A wheeled site machine has a welded base: two side members joined by two cross rails. This is the cross rail, one design for front and rear.

- The side members are 40 mm high and 100 mm wide. Their inner faces are 750 mm apart, and the rail is welded between them with its top level with theirs.
- The front rail carries a foot pump on top and a pedal in front; the rear one carries support legs and brackets. All are welded on wherever they fall, so it needs flat faces.
- Worst load: a person puts 1,000 N on the pedal, 170 mm in front of the rail's centre line, near mid-span. The pedal turns in lugs on the rail, and its stop then bears on the rail's underside, 243 mm to one side of mid-span.
- Wet mortar, hosing, rough handling.
- 400 a year.

The person on the pedal decides the section, since he bends and twists the rail together. A closed square tube is good at both and gives flat faces for brackets. I choose 40 × 40 × 1.5 mm, as high as the side members, so top and bottom run flush.

Taken as freely supported, bending is 1,000 × 750 / 4 = 188 N m. On a section modulus of about 2,750 mm³, corner radii counted, that is 68 MPa. Most of the twist of 170 N m enters at the pedal's stop, 132 mm from one end, so I let that end take all of it: 170,000 / (2 × 38.5² × 1.5) = 38 MPa. Plain S235 has ample margin.

The rail is sawn square to 750 mm and has no holes; everything is welded on. Paint follows after welding, so that the seams are covered too.

The model, in CadQuery:

```python
"""Base rail."""

import cadquery as cq

THIN_WALL = 1.5
TUBE_R = 3
RAIL = 40
SILL_W = 100
SILL_X = 425
RAIL_L = 2 * SILL_X - SILL_W

width = RAIL
height = RAIL
wall = THIN_WALL
length = RAIL_L

bore = (
    cq.Workplane("XY")
    .rect(width - 2 * wall, height - 2 * wall)
    .extrude(length)
    .edges("|Z")
    .fillet(TUBE_R - wall)
)
tube = (
    cq.Workplane("XY")
    .rect(width, height)
    .extrude(length)
    .edges("|Z")
    .fillet(TUBE_R)
    .cut(bore)
)

result = tube
```
